A flat tank in a floor-cleaning robot holds fresh water and needs a permanent top.

Datum: the robot's centre, x forward, y left; heights from the tank's rim, mm.

- Rim outline: an arc of radius 166.3 about the centre, a straight front at x -117.6, sides at y ±59.8, and two scoops of radius 14.2 about (-170, ±42.5).
- The tank's inner wall lies 1.5 inside that outline. The tank is PC-ABS.
- Inside the tank a filling pipe at (-122.5, 14), joined to the front wall, ends 2.3 below the rim.
- An outer cover lies 1.9 above the rim.
- Air must pass in and out as the tank fills and empties, but no water. An 8 mm membrane patch is available for this, to go at (-130, 0).
- The supply gives 0.3 bar, which the lid would feel if the air passage were blocked.
- Quantity: 200,000 a year.

The joint must stay tight for life, so the lid is moulded in the tank's own PC-ABS and welded to its rim.

The plate is 1.6 mm thick, which leaves 0.3 mm under the outer cover. Under it runs a rib, 2 mm deep and 1.4 mm wide, 0.1 mm inside the tank's wall. It centres the lid for welding, so no fixture has to find the curved outline, and it stiffens the edge.

A single 2 mm hole at (-130, 0) lets the tank breathe; the membrane goes over it from below.

Should that hole block, 0.3 bar acts across a span of about 46 mm. The plate then sees roughly 0.75 x 0.03 x 46² / 1.6² = 19 MPa. It would not break, but it would bow up against the cover, so the membrane has to stay clear. I accept that for the sake of the height.

The model, in OpenSCAD:

```openscad
// Clean tank lid. x and y are the brief's; the tank's rim lies at z = 91.

$fn = 96;

BAY_REAR = -114;
CONTACT_Y = 41.5;
CLEAN_Z = [68, 91];
CLEAN_VENT = [-130, 0];
eps = 0.01;

module rect(x0, x1, y0, y1) {
    translate([x0, y0]) square([x1 - x0, y1 - y0]);
}

// The tank's outline, grown by grow, with its corners rounded to r
module clean_outline(grow = 0, r = 0) {
    g = grow - r;
    offset(r = r)
        difference() {
            intersection() {
                circle(r = 166.5 + g, $fn = 720);
                rect(-180, BAY_REAR - 3.4 + g, -60 - g, 60 + g);
            }
            // less the two scoops in the rear arc
            for (side = [-1, 1])
                translate([-170, side * (CONTACT_Y + 1)]) circle(d = 28 - 2 * g);
        }
}

difference() {
    union() {
        translate([0, 0, CLEAN_Z[1]])
            linear_extrude(1.6) clean_outline(-0.2);
        translate([0, 0, CLEAN_Z[1] - 2])
            linear_extrude(2 + eps)
                difference() {
                    clean_outline(-1.8, 1.2);
                    clean_outline(-3.2);
                }
    }
    translate(CLEAN_VENT) cylinder(d = 2, h = 99);  // a membrane under it passes air only
}
```
